Please design the top closure of a mower's blade motor. It supports the spindle's upper bearing, lets the cable out and keeps water away from the windings.

Datum: the mouth of the motor's cup, up positive. The cup is aluminium, 72 mm outside and 60 mm in bore, with four M3 threads on a 66 mm circle. The bearing is a 698, 19 mm outside and 6 mm wide, from -6 to 0. Its outer ring must float axially under a wave washer that needs a 1 mm gap. The windings end at -12. An 8 mm cable leaves upward through an M16 gland.

A 200 N side blow at the blade puts about 90 N on this bearing at 3,000 rpm. Allow at most 10 mm above the mouth. The head works in rain and wet clippings. 900 a year, three per machine.

The bearing must run true to the cup, so its seat and the spigot that centres the cap are turned in one chucking. I use 6061 bar, which machines cleanly, carries heat and expands with the aluminium cup.

The spigot is 59.96 mm in diameter and enters the cup by 8 mm, which leaves 4 mm over the windings. A groove in it holds a 2 mm O-ring. Sealing on the bore rather than the end face keeps the cap metal to metal on the cup, so screw torque doesn't tilt the bearing.

The seat is 19.02 mm, a slide fit for the floating ring, and its floor lies 1 mm above the bearing for the wave washer. Above the mouth the cap is 6 mm thick.

The M16 thread fits only between the bearing seat and the O-ring groove. Centred 19 mm off the axis, it leaves about 1.5 mm of wall on each side. It runs through the full 14 mm.

The model, in CadQuery:

```python
"""Motor cap. The upper bearing floats in it, G7, under a wave washer. z runs up from the blade's underside; the cup's mouth is at z = 110."""

import math
import cadquery as cq

CLEAR = {3: 3.4, 4: 4.5, 5: 5.5, 6: 6.6, 8: 9}  # clearance holes, ISO 273
BEARINGS = {"698": (8, 11.5, 19, 6), "608": (8, 12.5, 22, 7), "6001": (12, 17.1, 28, 8), "6004": (20, 27, 42, 12)}  # bore, inner ring, outside, width
SEAL_DEPTH = 1.5
SEAL_GROOVE = 2.65


def polar(r, angle, x=0):
    return x + r * math.cos(math.radians(angle)), r * math.sin(math.radians(angle))


def circle_of(d, count, start=0, x=0):
    return [polar(d / 2, start + k * 360 / count, x) for k in range(count)]


CUP_D = 72
CUP_Z = (21, 27, 110)
CUP_BORE = 60
CAP_SCREWS = circle_of(66, 4, 45)
SPINDLE_BEARINGS = (29, 104)
CAP_Z, CAP_GLAND, CAP_SEAL, CAP_SEAL_Z = (102, 116), 19, CUP_BORE - 2 * SEAL_DEPTH, 106
SPINDLE_TOP = SPINDLE_BEARINGS[1] + BEARINGS["698"][3]
WAVE_GAP = 1


start, top = CAP_Z
spigot, seat, floor = CUP_BORE - 0.04, BEARINGS["698"][2] + 0.02, SPINDLE_TOP + WAVE_GAP

flange = (
    cq.Workplane("XY", origin=(0, 0, CUP_Z[2]))
    .circle(CUP_D / 2)
    .extrude(top - CUP_Z[2])
    .faces(">Z").edges().chamfer(0.6)
    .faces("<Z").edges().chamfer(0.4)
)
plug = (
    cq.Workplane("XY", origin=(0, 0, start))
    .circle(spigot / 2)
    .extrude(CUP_Z[2] - start)
    .faces("<Z").edges().chamfer(0.8)
)
bearing_seat = cq.Workplane("XY", origin=(0, 0, start)).circle(seat / 2).extrude(floor - start)
seal_groove = (
    cq.Workplane("XY", origin=(0, 0, CAP_SEAL_Z - SEAL_GROOVE / 2))
    .circle(CUP_D / 2)
    .circle(CAP_SEAL / 2)
    .extrude(SEAL_GROOVE)
)

cap = (
    flange.union(plug)
    .cut(bearing_seat)
    .faces("<Z").edges(cq.selectors.RadiusNthSelector(0)).chamfer(0.6)
    .cut(seal_groove)
)
cap = (
    cap.copyWorkplane(cq.Workplane("XY", origin=(0, 0, top)))
    .pushPoints(CAP_SCREWS)
    .hole(CLEAR[3])
)
cap = (
    cap.copyWorkplane(cq.Workplane("XY", origin=(0, 0, top)))
    .pushPoints([(-CAP_GLAND, 0)])
    .hole(16)
)

result = cap
```
